Where a motor's leads rise from the housing into a cable socket, this seal keeps out hose water and dust (IP65). All sizes are about the lead passage, 14 mm across. The housing has a round seat 22 mm across and 1.2 deep. The socket's flat metal foot, 25 mm square with a 15 mm hole, is drawn down by four M3 screws on a 20 mm square until metal meets metal, since that contact also earths the socket. The screw holes' inner edges are 12.5 mm from the centre. Temperatures run from −20 to 110 °C. There are two sockets to a motor, so 6,000 a year.

Heat rules out ordinary nitrile for a long life, so the ring is FKM, cut from flat sheet on a steel-rule die.

Sheet of 1.5 mm in a 1.2 mm seat is squeezed by 20 %. The seat's depth sets that, not the fitter, and the foot still lands on metal for the earth.

The outside is 21.5 mm, which drops into the 22 mm seat by hand and lies inside the screw holes, so water coming down a screw stays outside the seal. The hole is 17 mm. Squeezed rubber keeps its volume, so the ring first fills the seat and then bulges inward to about 16.4 mm. That is still clear of the socket's 15 mm hole and the leads.

The part in FreeCAD (millimetres):

```python
"""Socket gasket."""

import FreeCAD as App
import Part
from FreeCAD import Vector

GASKET_ID = 17
GASKET_OD = 21.5
GASKET_T = 1.5

outer = Part.makeCylinder(GASKET_OD / 2, GASKET_T)
inner = Part.makeCylinder(GASKET_ID / 2, GASKET_T)

result = outer.cut(inner)
Part.show(result)
```
